An aerial bracket stands on the 2.5 mm plastic deck of a survey boat, and a branch can push the aerial sideways with 30 N at 573 mm above the deck; something under the deck has to spread that moment and give the bracket's screws a hold, since nobody can reach nuts there later. Taken from the aerial's axis, the four M4 screws are at ±12 mm across and ±27 mm fore and aft, and a cable socket with an M16 neck passes at 36 mm inboard and 30 mm forward, its single flat 7 mm from its own axis and facing inboard, and must not turn when its plug is tightened. The flat underside reaches about 20 mm outboard, 51 mm inboard and 57 mm aft, with ample room forward. One goes in each of 200 boats a year.

The knock makes 30 N × 573 mm = 17.2 N m, which four screws would put straight into thin plastic. I bond a 3 mm plate under the deck, 69 × 130 mm, which nearly fills the flat strip from its outboard bend to its inboard edge. The deck is stiff at those edges, so that is where the moment should go.

If the plate took all of it, the section through two screw holes would see 17.2 N m / 179 mm³ = 96 MPa, well within 6061-T6. Four 5.4 mm holes take clinched M4 nuts, which stay put when the bracket is changed.

The socket's hole is D-shaped: 16.3 mm round with its flat 7.15 mm from the centre. The metal, more than the plastic deck, then resists the tightening torque. It is a flat blank with 6 mm corners, laser-cut, tumbled and anodised.

The model, in OpenSCAD:

```openscad
// Bracket backing. x runs to starboard from the boat's centre line and y forward from the transom,
// so the aerial's axis is at (-198, 86); z runs up from the plate's lower face.

$fn = 96;

SIDES = [-1, 1];  // port, starboard
AERIAL_X = 198;
AERIAL_Y = 86;
SOCKET_SCREWS = [for (i = SIDES, j = SIDES) [i * 12, j * 27]];
BACKING = [69, 130];
BACKING_AT = [183, 97];
POWER_SOCKETS_AT = [[-162, 116]];
LARGE_NECK = 16;
NECK_FLAT = 1;  // a flat clocks the neck in its D hole and takes its torque
NECK_PLAY = 0.15;
PLATE_T = 3;

side = -1;
corner_r = 6;
diameter = 5.4;
holes = [for (p = SOCKET_SCREWS) [p[0] - AERIAL_X, p[1] + AERIAL_Y]];

// The cut-out for a neck with one flat, on +x.
module d_hole(neck) {
    difference() {
        circle(neck / 2 + NECK_PLAY);
        translate([neck / 2 - NECK_FLAT + NECK_PLAY, -neck / 2])
            square(neck);
    }
}

module rounded_rectangle(size, r) {
    offset(r = r)
        square([size[0] - 2 * r, size[1] - 2 * r], center = true);
}

module plate() {
    linear_extrude(PLATE_T)
        difference() {
            translate([side * BACKING_AT[0], BACKING_AT[1]])
                rounded_rectangle(BACKING, corner_r);
            for (at = holes)
                translate(at) circle(d = diameter);
            for (at = POWER_SOCKETS_AT)
                translate(at) d_hole(LARGE_NECK);
        }
}

plate();
```
